Our cup dispenser pulls out like a drawer on two bought ball slides. Each slide needs a bracket that carries it on a steel shelf.

Datum: the slide's front end, its back plane and the shelf's top.
- The slide is 250 mm long and 35 mm high, with its centre line 24 mm above the shelf.
- The fixed member has M4 screw holes at 37 and 229 mm.
- The moving member is screwed to the drawer at 55 and 133 mm. Those screws go in from outside, through the fixed member, so your bracket must let a 7.6 mm head and a key pass.
- The shelf has 4.5 mm holes at 37 and 229 mm, 15 mm outward from the slide's back. They are reached from below only.

The drawer weighs about 8 kg full and opens 175 mm. Shut, its middle lies 80 mm behind the slide's front end. Add 100 N for a hand that leans on its front, 60 mm ahead of the middle. Two per kiosk, left and right, 400 a year. The place is dry.

With no access to nuts above the shelf, the bracket needs threads of its own. A 3 mm DC01 angle gives M4 about four turns, which is plenty here: opened and leaned on, each slide carries some 90 N, and its front screw about 170 N. The angle is laser-cut, folded, tapped and zinc plated.

The foot points away from the drawer. It has M4 threads 15 mm out, over the shelf's holes. The upright is 33 mm high, which leaves 9 mm above the slide's screw line, and has two M4 threads at a height of 24 mm.

Three 9 mm holes on the same line let the runner's screws through. Only two are used on each side. The third makes the pattern symmetrical, so the same angle, turned round, serves left and right. At 212 mm long it reaches 10 mm past the outer screws.

The part in CadQuery (millimetres):

```python
"""Slide angle. Carries a slide of the drawer on the shelf.

Drawn for the left side. x = 0 is the slide's back plane, with the drawer toward +x, and z = 0 is the shelf's top.
y = 0 is the angle's middle, 133 mm behind the slide's front end; +y points to the rear."""

import cadquery as cq

M4 = 4
THICK = 3
SHELF = 1090
SLIDE_Z = SHELF + 24
SLIDE_HOLES, RUNNER_HOLES = (37, 229), (55, 133)  # from its front end
SLIDE_FOOT, SLIDE_ACCESS = 15, 9  # each member's screws go in through holes in the other

half = (SLIDE_HOLES[1] - SLIDE_HOLES[0]) / 2
width = SLIDE_FOOT + 7
slide_z = SLIDE_Z - SHELF
height = slide_z + SLIDE_ACCESS
runner = RUNNER_HOLES[0] - sum(SLIDE_HOLES) / 2

angle = (
    cq.Workplane("XZ")
    .polyline([(-width, 0), (0, 0), (0, height), (-THICK, height), (-THICK, THICK), (-width, THICK)])
    .close()
    .extrude(half + 10, both=True)
)

# The bend; its inside radius is one thickness
angle = angle.edges("|Y").edges(cq.selectors.NearestToPointSelector((-THICK, 0, THICK))).fillet(THICK)
angle = angle.edges("|Y").edges(cq.selectors.NearestToPointSelector((0, 0, 0))).fillet(2 * THICK)

angle = (
    angle.copyWorkplane(cq.Workplane("XY"))
    .pushPoints([(-SLIDE_FOOT, -half), (-SLIDE_FOOT, half)])
    .circle(M4 / 2)
    .cutBlind(THICK)
)
angle = (
    angle.copyWorkplane(cq.Workplane("YZ"))
    .pushPoints([(-half, slide_z), (half, slide_z)])
    .circle(M4 / 2)
    .cutBlind(-THICK)
)
angle = (
    angle.copyWorkplane(cq.Workplane("YZ"))
    .pushPoints([(y, slide_z) for y in (runner, 0, -runner)])
    .circle(SLIDE_ACCESS / 2)
    .cutBlind(-THICK)
)

result = angle
```
